Pivots of a submersible's manipulator need four of these a year. Each passes through a fork with 5 mm aluminium cheeks, 176 mm over their outer faces. Between the cheeks turns either a cylinder's stiff eye, 165 mm wide, or a boss of the same width that bears only on a 24.5 mm bush at each end. The joint passes up to 35 kN across the pin and swings slowly. The pin must come out on deck with hand tools, must not squeeze the fork, and lives in sea water without grease.

The bushed joint is the harder one. Each cheek takes 17.5 kN, about 15 mm from the middle of its bush, so the pin bends by 267 N m. At 25 mm diameter that is 174 MPa, within cold-drawn 316; a 20 mm pin would see 340. Shear is only 36 MPa.

Bright bar is already smooth and true, so its own surface is the journal and only the ends are turned. Each end steps down to M20 for a thin nut. The shoulders stand 176.2 mm apart, 0.1 mm proud of each cheek, so the nuts tighten on the pin and leave the fork free. A relief groove behind each thread lets the nut reach its shoulder. The pin is 200 mm long, and alike at both ends.

The model, in CadQuery:

```python
"""Elbow pin."""

import cadquery as cq

PITCH = {3: 0.5, 6: 1.0, 8: 1.25, 10: 1.5, 12: 1.75, 16: 2.0, 20: 2.5, 24: 3.0}  # ISO metric coarse
PIN_THREAD = {16: 12, 25: 20}
NUT = {12: (18, 10.8), 16: (24, 14.8), 20: (30, 10)}  # across flats, height: M12 and M16 to ISO 4032, M20 to ISO 4035
FORE_W = 176


def turned(points):
    """A piece revolved about z from its half section (radius, z)."""
    return cq.Workplane("XZ").polyline(points).close().revolve(360, (0, 0, 0), (0, 1, 0))


def pivot_pin(diameter, grip):
    """Cold-drawn bar, threaded at both ends; its nuts seat on the shoulders, just clear of the fork."""
    size = PIN_THREAD[diameter]
    shoulder, relief = grip / 2 + 0.1, size / 2 - 0.7 * PITCH[size]
    end = shoulder + NUT[size][1] + 2
    half = [(diameter / 2, shoulder - 0.5), (diameter / 2 - 0.5, shoulder), (relief, shoulder), (relief, shoulder + 3),
            (size / 2, shoulder + 3), (size / 2, end - 1), (size / 2 - 1, end), (0, end)]
    return turned([(r, -z) for r, z in half[::-1]] + half)


result = pivot_pin(25, FORE_W)
```
